- Anchors the upper end of a gas strut to a hinged steel cover.
- Datum: axis of the strut's eye, with the cover shut.
- Strut eye: 20 mm across, 11.4 mm wide, 10 mm bore. It turns on a shoulder screw with an M8 thread.
- Cover: a square steel tube of 25.4 mm runs across it. The tube's rear face is 47 mm forward of the datum and its underside 54 mm above. The deck's underside is 79 mm above.
- Force, in the cover's own axes: about 600 N when shut, pointing forward and 43° up; 450 N when fully open, pointing aft and 77° up.
- The lug stands beside the eye, on its outboard side, with its near face 6 mm from the eye's middle.
- Outdoors, opened for service only.
- 120 a year.

A flat plate beside the eye is enough, since the strut pushes in one plane. It is laser-cut from 7.94 mm S235, tapped M8 for the shoulder screw and welded to the rear face of the cross tube. The thickness gives the thread about one diameter, so no nut is needed where a spanner would be awkward.

The plate starts with a 21 mm high edge on the tube and slopes down and aft to a 32 mm square end round the thread. It stays 4 mm below the deck, so the strut's load goes into the tube first and not straight into the thin skin.

The open cover is the worst case: 450 N acts on a lever of 60 mm about the weld, which is 27 N m. At the 21 × 7.94 mm root that gives about 45 MPa in the plate's plane. The eye's centre is 10 mm to the side and adds about 20 MPa.

The part in FreeCAD (millimetres):

```python
"""Strut lug. x points aft and y up; the brief's datum, the axis of the strut's eye, is at STRUT_HEAD and not at the origin."""

import FreeCAD as App
import Part
from FreeCAD import Vector

LUG = 7.94
COVER_DECK = 1219
BAR = 25.4
FRONT_BAR_X = -480
STRUT_HEAD = (-420, 1140)


def flat(t, corners, *drilled):
    """A plain plate; each of drilled is a diameter and its points."""
    points = [Vector(x, y, 0) for x, y in corners]
    plate = Part.Face(Part.makePolygon(points + points[:1])).extrude(Vector(0, 0, t))
    for d, centres in drilled:
        for x, y in centres:
            plate = plate.cut(Part.makeCylinder(d / 2, t + 2, Vector(x, y, -1)))
    return plate


x, (u, z) = FRONT_BAR_X + BAR / 2, STRUT_HEAD

result = flat(LUG, [(x, COVER_DECK - 4), (x, COVER_DECK - BAR), (u - 16, z - 16), (u + 16, z - 16), (u + 16, z + 16), (x + 25, COVER_DECK - 4)], (8, [STRUT_HEAD]))
Part.show(result)
```
